On a mower's deck, a belt-driven generator slides in slots to tighten its belt. A single M8 screw draws it rearward, and this part is what the screw's head pulls against.

- The deck is 3 mm mild steel, flat here.
- The screw lies parallel to the deck with its axis 10 mm above it, and enters a thread in the rear face of the generator's foot.
- That face moves 10 mm either way from its middle position. The part's front face stands 12 mm behind the middle position.
- The belt is set to 350 N in each of its two spans, so the screw pulls with about 700 N for as long as the machine lives.
- The engine beside it shakes the deck at 38 Hz.
- It stands in the open, in wet clippings.

A steady 700 N acts 10 mm above the deck, so the foot sees 7 N m. A laser-cut plate of 6 mm S235, 40 mm wide and welded upright across the pull, has a section modulus of 40 x 6² / 6 = 240 mm³ there. That gives 29 MPa, low enough for a welded joint that is shaken all day.

The width also spreads the pull over 40 mm of the thin deck sheet. A narrow post would load it at one point.

The screw passes through a plain 9 mm hole and finds its thread in the generator, so turning the head moves the generator. The plate ends 12 mm above the screw's axis, with its upper corners rounded to 6 mm. With the generator fully back, 2 mm stay free in front of the plate. It is tumbled to take the edges off, then powder coated with the deck.

CAD program (CadQuery, mm):

```python
"""Tension lug. The origin is on the screw's axis, in the plate's middle plane; y points up, and the deck is at y = -10."""

import cadquery as cq

LUG = 6
CLEAR = {3: 3.4, 4: 4.5, 5: 5.5, 6: 6.6, 8: 9, 10: 11, 12: 12.5}  # holes for bolts

result = (
    cq.Workplane("XY")
    .box(40, 22, LUG)
    .translate((0, 1, 0))
    .edges("|Z and >Y")
    .fillet(6)
    .cut(cq.Workplane("XY").circle(CLEAR[8] / 2).extrude(LUG, both=True))
)
```
